On a plastic tube fitting, this ring tells the fitter by sound when the union nut is tight, and then stops it. Heights are from the body's seat, 34 mm across: the body above it is 30.1 mm in diameter, with two opposite keys 2.3 mm high, 23.6 mm wide and reaching a 17 mm radius, then a barb of 31 mm at 2.3 mm that tapers to 30 mm at 5 mm, below an M30 thread over which the ring is fitted. The nut's rim is 31.2 to 35.5 mm across, with twelve notches 2.6 mm wide and 0.8 mm deep, open outwards from a 16.3 mm radius; the signal must start with the rim at 5.6 mm and the hard stop come at 5.0 mm, in acid fumes, on 2,000 fittings a year, with no metal.

The ring has to be springy at the signal and rigid at the stop. ETFE is stiffer than PFA and stands the fumes. The shape is moulded with a straight pull.

Two windows, 24 mm wide and 3.6 mm high, leave bridges 1.4 mm thick at the top. Each bridge carries a tab 0.6 mm high, so the rim meets the tabs at 5.6 mm. The keys fill the lower 2.3 mm of the windows and stop the ring turning. The 1.3 mm left above them lets a bridge spring down by the tab's height. The solid parts between the windows stop the nut at 5 mm.

Tabs tapering from 1.8 to 0.6 mm drop into the 2.6 mm notches, both at once, every 30° of turn.

Hooks 2 mm high, with a 30.3 mm bore, pass the thread and snap 0.35 mm under the barb on each side.

The model, in CadQuery:

```python
"""Gauge ring."""

import cadquery as cq

DRAFT_ANGLE = 0.6
PANEL_HOLE = 56
BARREL_D = PANEL_HOLE + 8
NECK_D = 34
RING_D, RING_H, BRIDGE_T = 35.5, 5, 1.4
RING_BORE, HOOK_D, HOOK_H, WINDOW_W = 31.2, 30.3, 2, 24
TAB_R, TAB_W, TAB_H, TAB_FOOT, TAB_TOP = 16.7, 0.9, 0.6, 1.8, 0.6

ring = (
    cq.Workplane("XZ")
    .polyline([
        (HOOK_D / 2, 0),
        (NECK_D / 2, 0),
        (RING_D / 2, RING_H),
        (RING_BORE / 2, RING_H),
        (RING_BORE / 2, HOOK_H),
        (HOOK_D / 2, HOOK_H),
    ])
    .close()
    .revolve(360, (0, 0, 0), (0, 1, 0))
)

window = (
    cq.Workplane("XY")
    .rect(WINDOW_W, BARREL_D)
    .extrude(RING_H - BRIDGE_T, taper=DRAFT_ANGLE)
)

tab = (
    cq.Workplane("XZ", origin=(0, -TAB_R, 0))
    .polyline([
        (-TAB_FOOT / 2, RING_H),
        (TAB_FOOT / 2, RING_H),
        (TAB_TOP / 2, RING_H + TAB_H),
        (-TAB_TOP / 2, RING_H + TAB_H),
    ])
    .close()
    .extrude(TAB_W)
)

result = ring.cut(window).union(tab).union(tab.mirror("XZ"))
```
